This part holds the front bearings of a 100 mm router spindle true to its body. From the body's front face, the bearing set (47 mm outside) reaches from 19 mm in front to 13 mm behind. A nose cover, 70 mm across, presses on the set's front; its flange stops 21.5 mm in front of the body's face and takes four M4 screws on a 29 mm radius. Behind the set turns a 30 mm shaft collar, and the motor's winding starts 20 mm behind the face. The body offers a 77 mm bore and six M4 threads on a 42.5 mm radius. The bearings bring 403 N sideways and 372 N rearwards, in dust. The part must come off again for new bearings; 2,000 a year.

The bearings need one bore, one shoulder and one register, all true to each other. I turn the part from stainless 420 and grind the 47 H5 bore with its shoulder. An undercut at the corner gives the wheel room.

The shoulder reaches in to 41 mm diameter behind the outer ring and takes the rearward thrust. Inside it, a 31 mm hole clears the shaft collar by 0.5 mm. The part ends 17 mm behind the body's face, 3 mm short of the winding.

A 76.97 mm spigot, 8 mm long, centres it in the 77 mm bore. The 14 mm flange has six counterbored M4 holes. The 70 mm nose step ends 0.5 mm short of the cover's flange, so the cover clamps the bearings and not the housing. Two M5 jacking holes between the screws push the close spigot out at service.

The part in CadQuery (millimetres):

```python
"""Front housing. z runs rearwards from the flange's front face, 14 mm in front of the body's face."""

from math import cos, radians, sin
import cadquery as cq

BODY_D = 100
FLANGE_L = 14
NOSE_D = 70
STEP_L = 7
SLIP = 0.03
UNDERCUT, UNDERCUT_W = 0.4, 1.5  # at the shoulders of ground seats
EDGE_BREAK = 0.3  # at counterbores
REGISTER_D = 77
REGISTER_L = 8
FRONT_OD = 47
FRONT_W = 12
FRONT_AT = -5
SPACER_L = 8
SHOULDER_L = 4
COLLAR_AT = FRONT_AT + 2 * FRONT_W + SPACER_L
SEAT_D = 58
COLLAR_D = 30


def polar(r, angles):
    return [(r * cos(radians(a)), r * sin(radians(a))) for a in angles]


def circle_of(r, count, start=0):
    return polar(r, [start + i * 360 / count for i in range(count)])


NOSE_TAP = (4, 0.7, 9.5)
JACK_TAP = (5, 0.8, FLANGE_L)
M4_HOLE = (4.5, 8, 4.5)
NOSE_HOLES, FLANGE_HOLES, JACK_HOLES = circle_of(29, 4, 45), circle_of(42.5, 6), circle_of(42.5, 2, 90)

HOUSING_END = COLLAR_AT + SHOULDER_L


def disc(d, start, end):
    return cq.Workplane("XY", origin=(0, 0, start)).circle(d / 2).extrude(end - start)


def front_face(z):
    """A workplane seen from the front, so that holes go to the rear."""
    return cq.Workplane(cq.Plane(origin=(0, 0, z), xDir=(1, 0, 0), normal=(0, 0, -1)))


nose = disc(NOSE_D, -STEP_L, 0).edges("<Z").chamfer(0.4)
flange = disc(BODY_D, 0, FLANGE_L).edges("<Z").chamfer(0.6).edges(">Z").chamfer(0.2)
register = disc(REGISTER_D - SLIP, FLANGE_L, FLANGE_L + REGISTER_L).edges(">Z").chamfer(0.8)
seat = disc(SEAT_D, FLANGE_L + REGISTER_L, HOUSING_END).edges(">Z").chamfer(1)

housing = (
    flange.union(nose).union(register).union(seat)
    .cut(disc(FRONT_OD, -STEP_L, COLLAR_AT))
    .cut(disc(FRONT_OD - 6, COLLAR_AT, COLLAR_AT + 1))
    .cut(disc(COLLAR_D + 1, COLLAR_AT + 1, HOUSING_END))
    .faces("<Z").edges(cq.selectors.RadiusNthSelector(0)).chamfer(0.6)
    .cut(disc(FRONT_OD + UNDERCUT, COLLAR_AT - UNDERCUT_W, COLLAR_AT))
)

housing = (
    housing.copyWorkplane(front_face(0))
    .pushPoints(FLANGE_HOLES).cboreHole(*M4_HOLE)
    .edges("%CIRCLE")
    .filter(lambda e: abs(e.radius() - M4_HOLE[1] / 2) < 1e-4 and abs(e.Center().z) < 1e-4)
    .chamfer(EDGE_BREAK)
)
housing = housing.copyWorkplane(front_face(0)).pushPoints(JACK_HOLES).hole(JACK_TAP[0])

# Blind tapped holes; the core goes three pitches further.
tap_d, pitch, depth = NOSE_TAP
housing = housing.copyWorkplane(front_face(-STEP_L)).pushPoints(NOSE_HOLES).hole(tap_d, depth)
housing = housing.copyWorkplane(front_face(-STEP_L)).pushPoints(NOSE_HOLES).hole(tap_d - pitch, depth + 3 * pitch)

result = housing
```
